Until a coupling hub is fitted, the end of a motor shaft needs a guard over its M20 x 1.5 thread. The thread is 22 mm long and starts at the small end of a taper, 26.2 mm in diameter, with a 3.15 mm relief next to that face. The guard must seat on the face, come off with hand tools when the hub is fitted, and let a protective mesh sleeve slide off the taper over it. It carries no load in service, but must not rust in store. 5,000 a year.

A collar that screws over the thread protects it on all sides, and a stud in front gives a hold: locking pliers on it turn the guard off. I make both from one bar, so nothing can come loose between them. With no working load, free-cutting steel is the cheapest to turn, and blackening is enough for storage once it is oiled. The black layer is porous and does not stop rust by itself, so the guards are dipped in dewatering oil straight after blackening.

The collar is 25 mm in diameter, just under the taper's 26.2 mm, so the mesh sleeve passes without catching. Its bore is 23 mm deep. The 22 mm tip therefore stops 1 mm short of the bottom, and the collar seats on the taper's end face. A 20.4 mm relief at the bottom of the bore lets the threading tool run out. The collar is 26 mm long, and the 9 mm stud stands 53 mm in front of it, with a 0.8 mm radius at its root.

The part in OpenSCAD (millimetres):

```openscad
// Shaft stud.

$fn = 96;

LEAD = 0.5;  // lead-in chamfers
TAPER_END = 80;
TIP_D = 20;
NUT_D = 25;
NUT_LENGTH = 26;
NUT_BORE = 23;
STUD_D = 9;
STUD_END = 159;

STUD_TIP = STUD_END - TAPER_END;
STUD_FILLET = 0.8;
NUT_RELIEF_D = 20.4;
NUT_RELIEF_W = 4.15;

stud_side = [
    [STUD_D / 2 - 1, STUD_TIP],
    [STUD_D / 2, STUD_TIP - 1],
    for (a = [180:7.5:270])
        [STUD_D / 2 + STUD_FILLET * (1 + cos(a)), NUT_LENGTH + STUD_FILLET * (1 + sin(a))],
    [NUT_D / 2 - LEAD, NUT_LENGTH],
    [NUT_D / 2, NUT_LENGTH - LEAD],
    [NUT_D / 2, LEAD],
    [NUT_D / 2 - LEAD, 0]
];

inside = [
    [TIP_D / 2 + LEAD, 0],
    [TIP_D / 2, LEAD],
    [TIP_D / 2, NUT_BORE - NUT_RELIEF_W],
    [NUT_RELIEF_D / 2, NUT_BORE - NUT_RELIEF_W],
    [NUT_RELIEF_D / 2, NUT_BORE],
    [0, NUT_BORE]
];

// A half section (radius, z) to revolve about Z.
module turned_piece(points) {
    rotate_extrude()
        polygon(points);
}

turned_piece(concat([[0, STUD_TIP]], stud_side, inside));
```
